The chassis is the inner frame in a soda maker's head. Datum: the bottle's axis at the chassis' underside; y rear, z up.

- Head: 3.5 mm screws at (±23.5, 82), (±23.5, 126), (±34.6, ±10.5). Two of its towers, 14.5 mm across, rise past the chassis at (±26.5, 53).
- Gas connector, 28 mm across, hangs at y 104, top at z 40, with two M4 threads at x ±10. It pulls down 520 N, and its 3 mm hose leaves forward at z 30. A 3.9 mm pin rises through its 6.3 mm gland, 3.5 mm deep, whose O-ring needs 2 mm and pushes up with 220 N.
- Lever, 16 mm wide, on a 4 mm pin at y 125, z 54.5; pulls up 260 N. Its spring (7.4 mm inside) stands at y 88, z 43.
- Button rails, 3 mm thick, reach x ±36.5 at y 0; guide them down to a stop at z 3.
- Bottle holder, 61 mm wide, tilts 24° about z -3 on 5.4 mm trunnions that reach x ±34. Their cradles in the head are open above; close them. Two pistons at x ±13.5 need a wall at y 28.3, z -2 to 12 (up to 42 N each). Click both ends over its cams, 2.1 mm high, 39.9 mm from that axis and 44° up at the rear.
- 100,000 yearly.

The connector pulls down and the lever pulls up within 21 mm of each other, so I put both on one raised deck and let the forces cancel there. The piece is moulded in PA6-GF30 for stiffness. It is a hat section with 3 mm walls, open below, so one core forms the inside. Only the pivot holes need side cores.

Two cheeks, 3.8 mm thick, hold the lever's pin. Under the deck a 6.2 mm spigot reaches 1.5 mm into the connector's gland, which closes it and leaves the O-ring its 2 mm. A low peg centres the return spring.

At the front, two arms carry channels 23 mm high for the rails, and the arms' upper face is the stop. The piston walls run from z -3 to 15, because the contact moves down as the holder tilts.

The click is a tongue of the same piece, 31 mm long and 3.4 mm thick at its root. Lifting 2.1 mm strains it about 1.1 % by the beam formula, so it needs a cycling test.

CAD program (CadQuery, mm):

```python
"""Chassis."""

from math import cos, radians, sin, tan
import cadquery as cq

WALL = 2.5
DRAFT = 1
FINE_DRAFT = 0.6
PLAY = 0.25
SPAN = 104  # from the bottle's axis to the cylinder's
CLEARANCE = 3.9
SEAM_Z = 10
BODY_H = 341.5
COLUMN_SCREWS = [(x, SPAN + y) for x in (-23.5, 23.5) for y in (-22, 22)]
TOP_R = 33.5
RAIL_T = 3
RAIL_OUT = 3
CHASSIS_T, HAT_W, HAT_H, HAT_Y, HAT_END, CAM_Y, CAM_H, DECK_Y = 3, 37, 43, 55, 135, 28.3, 15, 79
ARM_X, CHANNEL_W, CHANNEL_H = 39.5, 9, 23
CRADLE_SCREWS = [(x, y) for x in (-34.6, 34.6) for y in (-10.5, 10.5)]
PEG_D = 6.8
PIVOT_BORE = 4.2
LEVER_W = 16
PIN_ARM, SPRING_ARM, LEVER_Z = 21, 37, 408.5
CHASSIS_Z, LEVER_Y = SEAM_Z + BODY_H + WALL, SPAN + PIN_ARM
DECK_Z = CHASSIS_Z + HAT_H
CONNECTOR_H = 36
GUIDE_D, GLAND_D, GLAND_AT, GROOVE_W = 4, 6.3, 32.5, 2  # the pin's gland is open above, and a spigot of the chassis closes it
FIXINGS = [(-10, 0), (10, 0)]
CONNECTOR_Z = DECK_Z - CHASSIS_T - CONNECTOR_H
TILT_Z = 351
FLANGE_W = 61
DETENT_R = 40
DETENT_AT = 44
DETENT_NOSE = 2.2
TONGUE_L = 31
TONGUE_W = 20
TONGUE_ROOT = 3.4
TONGUE_TIP = 2.6
TONGUE_Y = DETENT_R * cos(radians(DETENT_AT)) + TONGUE_L * sin(radians(DETENT_AT))


def rod(d, z0, z1, points):
    return cq.Workplane("XY", origin=(0, 0, z0)).pushPoints(points).circle(d / 2).extrude(z1 - z0)


def rib(x, y, width, length, z0, z1, taper=FINE_DRAFT):
    """A drafted rib or slot, width by length at z0 and narrower toward z1."""
    root = cq.Plane(origin=(x, y, z0), xDir=(1, 0, 0), normal=(0, 0, z1 - z0))
    return cq.Workplane(root).rect(width, length).extrude(abs(z1 - z0), taper=taper)


def hat_form(inset):
    """The chassis' raised part as a solid: a low wall in front, the deck behind."""
    hat = rib(0, (HAT_Y + HAT_END) / 2, HAT_W - 2 * inset, HAT_END - HAT_Y - 2 * inset, 0, HAT_H - inset, taper=DRAFT)
    front = (
        cq.Workplane("YZ")
        .polyline([(0, CAM_H), (HAT_Y + 5, CAM_H), (DECK_Y, HAT_H - CHASSIS_T), (DECK_Y, HAT_H), (0, HAT_H)])
        .close()
        .extrude(HAT_W, both=True)
    )
    return hat.cut(front)


def detent_place(pivot):
    """The centre of the tongue's nose, with x pointing away from a tilt axis at that height, and z across the product."""
    y, z = cos(radians(DETENT_AT)), sin(radians(DETENT_AT))
    return cq.Plane(origin=(0, DETENT_R * y, pivot + DETENT_R * z), xDir=(0, y, z), normal=(1, 0, 0))


def tongue():
    spring = (
        cq.Workplane(detent_place(TILT_Z - CHASSIS_Z))
        .circle(DETENT_NOSE)
        .extrude(TONGUE_W, both=True)
        .polyline([(0, 0), (0, -TONGUE_L - 5), (TONGUE_ROOT, -TONGUE_L - 5), (TONGUE_ROOT, -TONGUE_L), (TONGUE_TIP, 0)])
        .close()
        .extrude(TONGUE_W, both=True)
    )
    return spring.intersect(rib(0, TONGUE_Y - 15, TONGUE_W, 50, 0, 30, taper=5))


inner, pivot, gap, face = FLANGE_W / 2 + PLAY, LEVER_Z - CHASSIS_Z, TONGUE_W / 2 + 0.5, TOP_R + PLAY
# corners (x, y), or (x, y, radius) where they are rounded
half = [(gap, TONGUE_Y), (gap, CAM_Y), (inner, CAM_Y, 2), (inner, -15, 2), (ARM_X - 1, -15, 3), (ARM_X, -5), (ARM_X, 10), (35.5, 20), (35.5, 43, 4),
        (HAT_W / 2, 43), (HAT_W / 2, 72), (28.5, 76, 3), (28.5, SPAN + 27, 5), (HAT_W / 2, HAT_END)]
outline = [c[:2] for c in half] + [(-c[0], c[1]) for c in half[::-1]]
chassis = cq.Workplane("XY").polyline(outline).close().extrude(CHASSIS_T)
for x, y, radius in (c for c in half if len(c) == 3):
    for side in (-1, 1):
        corner = cq.selectors.NearestToPointSelector((side * x, y, CHASSIS_T / 2))
        chassis = chassis.edges(corner).fillet(radius)

chassis = chassis.union(hat_form(0))
for side in (-1, 1):  # cam walls for the valve pistons, and their stays
    chassis = chassis.union(
        rib(side * (HAT_W - CHASSIS_T) / 2, (CAM_Y + HAT_Y + 2) / 2, CHASSIS_T, HAT_Y + 2 - CAM_Y, CHASSIS_T, CAM_H)
    )
    for z in (CAM_H, -CHASSIS_T):
        chassis = chassis.union(
            rib(side * (HAT_W / 2 + gap) / 2, CAM_Y + CHASSIS_T / 2, HAT_W / 2 - gap, CHASSIS_T, 0, z)
        )
chassis = chassis.cut(hat_form(CHASSIS_T)).union(tongue())

for side in (-1, 1):
    chassis = chassis.union(rib(side * (LEVER_W / 2 + 2.1), LEVER_Y, 3.8, 15, HAT_H, pivot + 6.5))
chassis = chassis.edges(">Z and |X").fillet(5)

flare = 2 * CHANNEL_H * tan(radians(FINE_DRAFT))  # the rail slots widen upward
for side in (-1, 1):  # channels for the push top's rails, and ribs on the arms
    chassis = (
        chassis
        .union(rib(side * (face + ARM_X) / 2, 0, ARM_X - face, CHANNEL_W, CHASSIS_T, CHANNEL_H + CHASSIS_T))
        .cut(rib(side * TOP_R, 0, 2 * (RAIL_OUT + PLAY) + flare, RAIL_T + 2 * PLAY + flare, CHANNEL_H + CHASSIS_T, CHASSIS_T))
        .union(rib(side * (inner + 1.9), CAM_Y, WALL, 26, CHASSIS_T, 3 * CHASSIS_T))
    )

chassis = (
    chassis
    .union(rod(PEG_D, HAT_H, HAT_H + 1.5, [(0, LEVER_Y - SPRING_ARM)]))
    .union(rod(GLAND_D - 0.1, CONNECTOR_Z + GLAND_AT + GROOVE_W - CHASSIS_Z, HAT_H, [(0, SPAN)]))
    .cut(rod(GUIDE_D + 0.1, 0, HAT_H, [(0, SPAN)]))
    .cut(rod(4.5, HAT_H - CHASSIS_T, HAT_H, [(x, SPAN + y) for x, y in FIXINGS]))
    .cut(rod(CLEARANCE, 0, CHASSIS_T, COLUMN_SCREWS + CRADLE_SCREWS))
    .cut(cq.Workplane("YZ", origin=(-HAT_W / 2, LEVER_Y, pivot)).circle(PIVOT_BORE / 2).extrude(HAT_W))
)

result = chassis
```
